- Closes the hole at the hinge of a folding binocular, in plain view of the user, and bears marks as a reminder of the eye spacing.
- Mates with a flat, painted aluminium plate, 5 mm thick, with a 16 mm through hole on the hinge axis.
- Round the hinge the plate's edge has a radius of 14 mm; nothing may stand over it.
- The plate turns with the binocular's left half. The right half's end face lies flush with the plate's outer face, starts 16 mm from the hinge axis and bears no mark. The halves turn 58 degrees against each other.
- Behind the plate lies a glass prism: go no deeper than 4 mm into the hole.
- No load but a cleaning cloth with 70% ethanol. It must stay put and keep dust out.
- Quantity: 3,000 a year.

This is a lid with marks, so a small ABS moulding does it, glued to the plate. The disc is 25 mm across, 1.5 mm inside the plate's edge all round, and 2 mm thick with a rounded rim that a cloth slides over.

A spigot of 15.9 mm, tapering to 15.8, centres it in the 16 mm hole. It goes 3 mm deep, a millimetre short of the limit. I make it a ring and not a plug, so that the visible face does not sink over it. A wall of 1.7 mm would still show, at 85% of the disc's 2, where 60% (1.2 mm) is the most that ABS hides. So the ring's bore is 13.7 mm at the disc and 13.9 mm at its end, which leaves a wall of 1.1 to 0.95 mm.

Five lines, 20 degrees apart and 0.25 mm deep, are moulded into the face near the rim. Without figures they can only help a user to find a setting again, and for that they need an index beside them, as they turn with the plate. I ask the designer of the right half for one: a line cut 0.25 mm deep into its end face, 16.5 to 20 mm from the hinge axis, on the way from the hinge to its eyepiece. Until that face has it, the lines show nothing. The disc is glued on with its middle line at that index while the binocular stands halfway through its travel: the lines reach 40 degrees to each side, and the index moves 29.

The part in build123d (millimetres):

```python
"""Scale disc."""

from math import cos, radians, sin
from build123d import *

UP = (0, 0, 1)


def polar(r, angle):
    return r * cos(radians(angle)), r * sin(radians(angle))


def outline(points):
    """A face through corners (u, v) or (u, v, radius)."""
    face = Face(Wire.make_polygon([p[:2] for p in points]))
    for u, v, *radius in points:
        if radius:
            face = face.fillet_2d(radius[0], [face.vertices().sort_by_distance((u, v, 0))[0]])
    return face if face.normal_at().Z > 0 else -face


def spun(points):
    """A solid of revolution about z from a closed (diameter, z) section."""
    return Solid.revolve(Plane.XZ * outline([(d / 2, *rest) for d, *rest in points]), 360, Axis.Z)


def cut(*tools):
    add(list(tools), mode=Mode.SUBTRACT)


def tick(a, b, depth=0.15):
    """An engraved V line from a to b, on a face that looks up."""
    way = Vector(b) - Vector(a)
    plane = Plane(a, x_dir=Vector(UP).cross(way), z_dir=way)
    return Solid.extrude(plane * outline([(0, -depth), (2 * depth, depth), (-2 * depth, depth)]), way)


def engrave(ticks, z, depth=0.15):
    cut(*(tick((*a, z), (*b, z), depth) for a, b in ticks))


SCALE_DISC = [(0, 2), (25, 2, 0.5), (25, 0), (15.9, 0), (15.8, -3), (13.9, -3), (13.7, 0), (0, 0)]  # the ring's wall stays under 60% of the disc's, against sink marks

with BuildPart() as disc:
    add(spun(SCALE_DISC))
    engrave([(polar(8.5, a), polar(12, a)) for a in range(140, 221, 20)], 2, 0.25)  # the middle one is set to the right half's index

result = disc.part
```
